Design the piece of a prosthetic palm that carries the ring finger and folds 12° palmward; 10 a year, used dry. Points are (x, z) in mm from the wrist bolt, x toward the little finger, z toward the fingertips. The palm is 17 thick.

- Pivot: M8 bolt from (37, 19), leaning 39° thumbward. Neighbours leave 41.4 to 72.5 along it; the palm's wall runs parallel, 8.8 from its axis. A sleeve, 10 across, fills 47.8 to 65.8.
- Finger: fork 18 across, gap 9.6, its floor 7.7 and the backs of its cheeks' ends 7.6 from the axis of a 3 mm pin at (17, 94), splayed 2° toward +x, swing 105°.
- Lines: two, 0.8 thick, crossing the bolt at 53, 5.5 either side of mid-thickness. They pass the pin 6 palmward and 4.2 backward. The palmward one pulls 95 N.
- Back cover screw, a 3 x 16 wood screw, at (12, 72); rubber pad on the palm face.
- Little finger's piece: edge through (19.5, 58), (28, 66), (31.5, 77).

A knock puts 4.5 N m backward on knuckle and bolt.

Two curved line passages and ten pieces a year point to filament printing, in ABS. The piece is printed on its palm face, so both channels run along the layers.

Two lugs, 5.8 and 6.2 mm thick, take the bolt, with 0.3 mm free at each end. The window between them clears the sleeve. Their 8.3 mm bores are drilled in line after printing. Corners on the lugs meet the palm's wall when flat and again at 12°, so the fold needs no separate stop. The flat-hand corners lie 4.5 mm off the axis and take 4.5 / 0.0045 = 1,000 N in a knock, which is to be tested.

The finger hangs on a 9 mm tongue with a drilled 3.2 mm hole, free on the pin. Its back is squared off into a flat land that stops the finger at straight and takes the knock. The palmward line bends over a 3.5 mm lip at the knuckle. Its channel starts in a narrower, flared mouth, whose step holds a PTFE liner. A 2.4 mm pilot takes the cover's screw.

The part in FreeCAD (millimetres):

```python
"""Ring segment."""

import math
import FreeCAD as App
import Part
from FreeCAD import Vector

HINGE_D, TONGUE, REACH, FLEX, CLOSE, OPEN = 18, 9, 7.4, 105, 6, 4.2  # link diameter, tongue width, nose beyond the pin, travel, the two lines' levers
PLAY = 0.3
TONGUE_HOLE = 3.2
LAND, LAND_RISE = 0.6, 0.2  # each heel stops its hinge at straight on a flat land, from this share of its reach outward; 50 N back on a tip gives 12 MPa along a fork's layers
LINE_D, CHANNEL_D, LINE_SLOT, LIP_R = 0.8, 2.2, 2.4, 3.5  # tendon, its channel, its slot in a tongue, a channel's rounded mouth
KNUCKLE_AT, KNUCKLE_LEAN = (17, 94), 2
PALM_T = 17
PIVOT_BORE = 8.3
PIVOT_LUG_R = 8.1
PIVOT_ROOM = 8.8
PIVOT_WINDOW = 5.5
FOLD_AT, FOLD_LEAN = (37, 19), -39  # the diagonal bolt, from under its head
FOLD_RANGE = 12  # each finger stops short of its neighbour
FOLD_BOLT_L = 80
RING_LUGS = (41.7, 47.5, 66, 72.2)
LUG_LEAD_IN = 1.2
PALM_TRACK, CHANNEL_BEND = 5.5, 10  # closing lines run this far on the palm side, opening lines on the back
MOUTH_L = 1.6  # how deep a liner's mouth flares
LINER_BORE = 1.4
LINER_STEP = 2.4
CROSSING = 53  # where the lines cross the pivot bolt
SEGMENT_WAY = (16.2, 70.5)
SEAM_T = 1.5
SEAM_GAP = 0.5
COVER_SCREW = (12, 72)
COVER_SCREW_L = 16
COVER_PILOT = 2.4


def leaning(at, lean):
    return App.Placement(Vector(at[0], 0, at[1]), App.Rotation(Vector(0, 1, 0), lean))


FOLD = leaning(FOLD_AT, FOLD_LEAN)  # z along the bolt, x toward the piece that folds
KNUCKLE = leaning(KNUCKLE_AT, KNUCKLE_LEAN)
BASE = -REACH - PLAY  # from the knuckle's pin back to the face of the piece that carries it


def plan(frame, across, along):
    """A point of a leaning frame, in the plane of the flat hand."""
    return frame.multVec(Vector(across, 0, along))


def polygon(points):
    return Part.Face(Part.makePolygon(points + points[:1]))


def both_ways(face, half):
    """A hinge's profile, extruded this far to each side along its pin."""
    return face.translated(Vector(-half, 0, 0)).extrude(Vector(2 * half, 0, 0))


def lip_centre():
    """The closing line bends over a round lip at each mouth. In a knuckle's block it lies deep enough for half the hinge's travel."""
    y, leave = CLOSE + LINE_D / 2 + LIP_R, math.radians(FLEX / 2 + 2)
    return Vector(0, y, -max(-BASE, (y - LIP_R * math.cos(leave)) * math.tan(leave)) - LIP_R * math.sin(leave))


def carrier_way(side):
    """The corners of a line's channel through the segment. side 1: the closing line, which bears on the channel's outer wall; -1: the opening line."""
    start = side * PALM_TRACK
    last = CLOSE - (CHANNEL_D - LINE_D) / 2 if side > 0 else -PALM_TRACK
    end = lip_centre().z if side > 0 else BASE
    first = plan(FOLD, PIVOT_WINDOW - 1, CROSSING)
    return [Vector(first.x, start, first.z),
            Vector(SEGMENT_WAY[0], (start + last) / 2, SEGMENT_WAY[1]),
            KNUCKLE.multVec(Vector(0, last, end + 1))]


def teardrop(d, place, head):
    """A lying bore that prints without support: its roof rises at 45 degrees toward -y and is cut off flat."""
    side, roof = d / 2 * math.sqrt(0.5), d / 2 + 0.2
    x_dir = Vector(0, 1, 0).cross(head).normalize()
    y_dir = head.cross(x_dir)

    def at(x, y):
        return place + x_dir * x + y_dir * y

    sides = Part.makePolygon([at(-side, -side), at(roof - 2 * side, -roof), at(2 * side - roof, -roof), at(side, -side)])
    arc = Part.Arc(at(side, -side), at(0, d / 2), at(-side, -side))
    return Part.Wire(sides.Edges + [arc.toShape()])


def mouth(place, inward, bore, depth):
    """The flare at a channel's start, where a line comes in at an angle. It runs on outward at its full width."""
    rim = bore / 2 + LIP_R - math.sqrt(LIP_R ** 2 - depth ** 2)
    half = math.asin(depth / LIP_R) / 2
    middle = Vector(bore / 2 + LIP_R - LIP_R * math.cos(half), 0, depth - LIP_R * math.sin(half))
    sides = Part.makePolygon([Vector(bore / 2, 0, depth), Vector(bore / 2, 0, depth + 1), Vector(0, 0, depth + 1),
                              Vector(0, 0, -rim), Vector(rim, 0, -rim), Vector(rim, 0, 0)])
    arc = Part.Arc(Vector(rim, 0, 0), middle, Vector(bore / 2, 0, depth))
    flare = Part.Face(Part.Wire(sides.Edges + [arc.toShape()])).revolve(Vector(0, 0, 0), Vector(0, 0, 1), 360)
    return flare.transformed(App.Placement(place, App.Rotation(Vector(0, 0, 1), inward)).toMatrix())


def channel(corners, lined=False):
    """A line's channel, which runs straight between the corners and turns on an arc."""
    first, corner, last = corners
    before, after = (corner - first).normalize(), (last - corner).normalize()
    start = first + before * (1 + LINER_STEP) if lined else first
    half = before.getAngle(after) / 2
    lead = CHANNEL_BEND * math.tan(half)
    bend_start, bend_end = corner - before * lead, corner + after * lead
    middle = corner + (after - before).normalize() * (CHANNEL_BEND / math.cos(half) - CHANNEL_BEND)
    path = Part.Wire([
        Part.LineSegment(start, bend_start).toShape(),
        Part.Arc(bend_start, middle, bend_end).toShape(),
        Part.LineSegment(bend_end, last).toShape(),
    ])
    tube = path.makePipeShell([teardrop(CHANNEL_D, start, before)], True, False)
    if lined:
        tube = tube.fuse(mouth(first + before, before, LINER_BORE, MOUTH_L))
    return tube


def nose_waste():
    """What comes off round a tongue: square on the back, where a land stops the hinge at straight, and round on the palm side."""
    far, land = HINGE_D, REACH + LAND_RISE
    mitre = math.tan(math.radians(FLEX / 2 + 2))
    sides = Part.makePolygon([Vector(0, y, z) for y, z in (
        (REACH, 0), (REACH, -REACH * mitre), (far, -far * mitre), (far, far), (-far, far), (-far, land),
        (-LAND * REACH, land), (LAND_RISE - LAND * REACH, REACH), (0, REACH))])
    middle = REACH * math.sqrt(0.5)
    arc = Part.Arc(Vector(0, 0, REACH), Vector(0, middle, middle), Vector(0, REACH, 0))
    return both_ways(Part.Face(Part.Wire(sides.Edges + [arc.toShape()])), HINGE_D / 2 + 3.5)


def shoulder_waste():
    """What comes off where the other link's nose turns."""
    far = HINGE_D
    over = math.radians(max(FLEX - 88, 0))
    knee = BASE * math.tan(over / 2)
    waste = polygon([Vector(0, -far, BASE), Vector(0, knee, BASE), Vector(0, far, BASE - (far - knee) * math.tan(over)),
                     Vector(0, far, far), Vector(0, -far, far)])
    return both_ways(waste, HINGE_D / 2 + 3.5)


def knuckle_tongue():
    """Its square heel meets the fork's floor as the cheeks' heels meet the block, and takes most of a backward push."""
    tongue = Part.makeBox(TONGUE, 2 * REACH, 2 * REACH + 5, Vector(-TONGUE / 2, -REACH, -REACH - 4))
    tongue = tongue.cut(nose_waste())
    tongue = tongue.cut(Part.makeCylinder(TONGUE_HOLE / 2, TONGUE + 2, Vector(-TONGUE / 2 - 1, 0, 0), Vector(1, 0, 0)))
    return tongue.removeSplitter().transformed(KNUCKLE.toMatrix())


def knuckle_slot():
    """The closing line's passage, whose outer wall runs onto its lip without a step, and the opening line's slot. A hub stays round the pin."""
    far, centre = HINGE_D, lip_centre()
    start = centre - Vector(0, LIP_R + 0.1, 0.3)
    run = centre - start
    lean = math.atan2(run.z, run.y) + math.asin(LIP_R / run.Length)
    head = Vector(0, math.cos(lean), math.sin(lean))
    touch = centre + Vector(0, -head.z, head.y) * LIP_R
    inner, top = start - Vector(0, CHANNEL_D, 0), centre + Vector(0, 0, LIP_R)
    past = inner + head * ((-REACH - inner.z) / head.z)
    middle = centre + (touch + top - centre * 2).normalize() * LIP_R
    sides = Part.makePolygon([top, Vector(0, far, top.z), Vector(0, far, far), Vector(0, past.y, far), past, inner, start, touch])
    passage = Part.Face(Part.Wire(sides.Edges + [Part.Arc(touch, middle, top).toShape()]))

    close_r, open_r = CLOSE - LINE_D / 2, OPEN - LINE_D / 2
    hub = Part.Face(Part.Wire([
        Part.Arc(Vector(0, 0, open_r), Vector(0, -open_r, 0), Vector(0, 0, -open_r)).toShape(),
        Part.Arc(Vector(0, 0, -open_r), Vector(0, close_r, 0), Vector(0, 0, open_r)).toShape(),
    ]))

    slot = Part.makeBox(LINE_SLOT, CLOSE + far, far + 1, Vector(-LINE_SLOT / 2, -far, BASE))
    slot = slot.fuse(both_ways(passage, LINE_SLOT / 2)).removeSplitter()
    slot = slot.cut(both_ways(hub, LINE_SLOT / 2))
    return slot.transformed(KNUCKLE.toMatrix())


def lug_waste():
    """What comes off round a pivot bolt. Two corners of a segment's lug meet the palm's wall, flat and fully folded."""
    half, turn = PALM_T / 2, math.radians(FOLD_RANGE)
    heel = (PIVOT_ROOM - half * math.sin(turn)) / math.cos(turn)
    lug = polygon([Vector(x, y, 0) for x, y in (
        (half, half + 1), (-heel, half + 1), (-heel, half), (-PIVOT_LUG_R + 0.3, 1.5),
        (0.1 - PIVOT_ROOM, -4.5), (-4, -6.5), (half, 0))])
    waste = Part.makeBox(PALM_T, PALM_T + 2, FOLD_BOLT_L, Vector(SEAM_T + SEAM_GAP - PALM_T, -half - 1, 0))
    waste = waste.cut(Part.makeCylinder(PIVOT_LUG_R, FOLD_BOLT_L))
    waste = waste.cut(lug.extrude(Vector(0, 0, FOLD_BOLT_L)))
    return waste.transformed(FOLD.toMatrix())


lugs = RING_LUGS
outline = [plan(FOLD, 9, lugs[0]), Vector(21.5, 0, 63.5), Vector(25, 0, 73), plan(KNUCKLE, 9, BASE), plan(KNUCKLE, -9, BASE),
           Vector(7.5, 0, 78), plan(FOLD, 4.5, lugs[3])]

shape = polygon([plan(FOLD, -PIVOT_ROOM, lugs[0]), *outline, plan(FOLD, -PIVOT_ROOM, lugs[3]), plan(FOLD, -PIVOT_ROOM, lugs[2]),
                 plan(FOLD, PIVOT_WINDOW, lugs[2]), plan(FOLD, PIVOT_WINDOW, lugs[1]), plan(FOLD, -PIVOT_ROOM, lugs[1])])
segment = shape.translated(Vector(0, -PALM_T / 2, 0)).extrude(Vector(0, PALM_T, 0))
lug_corners = [plan(FOLD, -PIVOT_ROOM, along) for along in lugs]
segment = segment.makeFillet(LUG_LEAD_IN, [e for e in segment.Edges if any((e.CenterOfMass - corner).Length < 0.01 for corner in lug_corners)])

segment = segment.cut(lug_waste())
segment = segment.cut(Part.makeCylinder(PIVOT_BORE / 2, FOLD_BOLT_L).transformed(FOLD.toMatrix()))

# What the first link sweeps out of the piece that carries it
for waste in (shoulder_waste(), nose_waste()):
    segment = segment.cut(waste.transformed(KNUCKLE.toMatrix()))
segment = segment.removeSplitter()

segment = segment.fuse(knuckle_tongue()).removeSplitter()
segment = segment.cut(knuckle_slot())
for side in (-1, 1):
    segment = segment.cut(channel(carrier_way(side), lined=side > 0))
segment = segment.cut(Part.makeCylinder(COVER_PILOT / 2, COVER_SCREW_L - 3, Vector(COVER_SCREW[0], -PALM_T / 2, COVER_SCREW[1]), Vector(0, 1, 0)))

result = segment.removeSplitter()
Part.show(result)
```
